- Holds a blast nozzle's clamp off a robot's tool face, so that the hose clears the wrist.
- Datum: the tool face, on its axis.
- Tool face: 63 mm across, with a 31.5 mm recess 6 mm deep, four M6 threads 9 mm deep on a 50 mm circle, the first at 45°, and a 6 mm pin hole at radius 25, at 0°.
- The clamp, 64 mm wide along 0° and 44 mm along 90°, has a 36 mm socket, 2 mm deep, whose floor lies 72 mm from the datum. Two M6 screws come through its 6.6 mm holes from the nozzle's side, 10 mm either side of the axis, at 90° and 270°.
- The nozzle's axis is 106 mm out, square to the tool's axis. The jet pushes back with about 25 N.
- It may weigh 0.5 kg at most, as it counts toward the arm's payload.
- Grit all round.
- 40 a year.

The load is slight: 25 N × 106 mm = 2.7 N m, under 1 MPa even in the slimmest section. Weight and a repeatable position matter more, so it is 6061-T6, turned from bar, drilled from both ends and anodised.

A 31.46 mm spigot, 4 mm long, centres it in the recess, and a 6 mm dowel sets its angle, so the adapter returns to the same place after a change. The nozzle's aim needs a dowel of its own: the clamp covers the adapter's four screws and has to come off first, and the play in its own screw holes, 0.3 mm at 10 mm from the axis, would let it turn 1.7° either way, or 3 mm in every 100 mm along the jet. So a 4 mm dowel, 10 mm long, is pressed 6 mm into the neck's end, 12 mm from the axis, at 0°. The clamp's designer is asked for a 4.05 mm hole to match, 6 mm deep in the socket's floor. The play left, 0.025 mm at the dowel and 0.02 mm round the neck, then lets the clamp turn about 0.2° either way, or 0.4 mm in every 100 mm. Until the clamp has that hole, the dowel stays out and the nozzle has to be aimed afresh after each change.

The first 42 mm keep the full 63 mm, to seat on the tool face. Four 10.5 mm pockets run down through them, so that ordinary 20 mm screws clamp just 13 mm of metal. Beyond that a 36 mm neck is enough. It saves about 0.14 kg, as the pockets would have run on through the full width, enters the clamp's socket and carries two M6 threads, 13 mm deep. The whole weighs about 0.41 kg.

The model, in FreeCAD:

```python
"""Tool adapter."""

import math
import FreeCAD as App
import Part
from FreeCAD import Vector

TOOL_D = 63
TOOL_PCD = 50
TOOL_RECESS = 31.5
TOOL_PIN = 6
ADAPTER_BODY, ADAPTER_NECK, ADAPTER_L, ADAPTER_SEAT, ADAPTER_PITCH = 42, 36, 72, 13, 20
CLAMP_PIN, CLAMP_PIN_R = 4, 12  # the dowel that sets the clamp's angle
PITCH = {2: 0.4, 2.5: 0.45, 3: 0.5, 4: 0.7, 5: 0.8, 6: 1, 8: 1.25, 10: 1.5, 12: 1.75}  # ISO metric coarse
CLEAR = {2.5: 2.7, 3: 3.4, 4: 4.5, 5: 5.5, 6: 6.6, 8: 9, 10: 11}


def polar(r, angle):
    return (r * math.cos(math.radians(angle)), r * math.sin(math.radians(angle)))


def circle_of(pcd, n, start=None):
    """Places on a bolt circle; they straddle the x axis unless a start angle is given."""
    return [polar(pcd / 2, (180 / n if start is None else start) + 360 * k / n) for k in range(n)]


def bore(shape, place, d, z0, z1):
    x, y = place
    return shape.cut(Part.makeCylinder(d / 2, abs(z1 - z0), Vector(x, y, min(z0, z1))))


def tapped(shape, place, m, z, depth):
    """A blind thread from the face at z (downward if depth is negative), drilled two pitches deeper."""
    shape = bore(shape, place, m, z, z + depth)
    return bore(shape, place, round(m - PITCH[m], 2), z, z + depth + math.copysign(2 * PITCH[m], depth))


def turned(outside, edge=0.3):
    """A body of revolution from a profile of (radius, z, chamfered) corners, closed along the axis."""
    points = [Vector(0, 0, outside[0][1])]
    corners = [Vector(r, 0, z) for r, z, chamfered in outside]
    ring = points + corners + [Vector(0, 0, outside[-1][1])]
    for i, (r, z, chamfered) in enumerate(outside, 1):
        before, at, after = ring[i - 1], ring[i], ring[i + 1]
        if chamfered:
            points.append(at + (before - at).normalize() * edge)
            points.append(at + (after - at).normalize() * edge)
        else:
            points.append(at)
    points += [ring[-1], ring[0]]
    section = Part.Face(Part.makePolygon(points))
    return section.revolve(Vector(0, 0, 0), Vector(0, 0, 1), 360)


recess_r = (TOOL_RECESS - 0.04) / 2
neck_r = (ADAPTER_NECK - 0.04) / 2
adapter = turned([
    (recess_r, -4, True),
    (recess_r, 0, False),
    (TOOL_D / 2, 0, True),
    (TOOL_D / 2, ADAPTER_BODY, True),
    (neck_r, ADAPTER_BODY, False),
    (neck_r, ADAPTER_L, True),
], edge=0.6)

for place in circle_of(TOOL_PCD, 4):
    adapter = bore(adapter, place, CLEAR[6], 0, ADAPTER_SEAT)
    adapter = bore(adapter, place, 10.5, ADAPTER_SEAT, ADAPTER_BODY)

place = (TOOL_PCD / 2, 0)
adapter = bore(adapter, place, TOOL_PIN - 0.02, 0, 6)
adapter = bore(adapter, place, TOOL_PIN - 0.2, 0, 7)

for place in circle_of(ADAPTER_PITCH, 2):
    adapter = tapped(adapter, place, 6, ADAPTER_L, -13)

place = (CLAMP_PIN_R, 0)
adapter = bore(adapter, place, CLAMP_PIN - 0.02, ADAPTER_L - 6, ADAPTER_L)
adapter = bore(adapter, place, CLAMP_PIN - 0.2, ADAPTER_L - 7, ADAPTER_L)

result = adapter.removeSplitter()
Part.show(result)
```
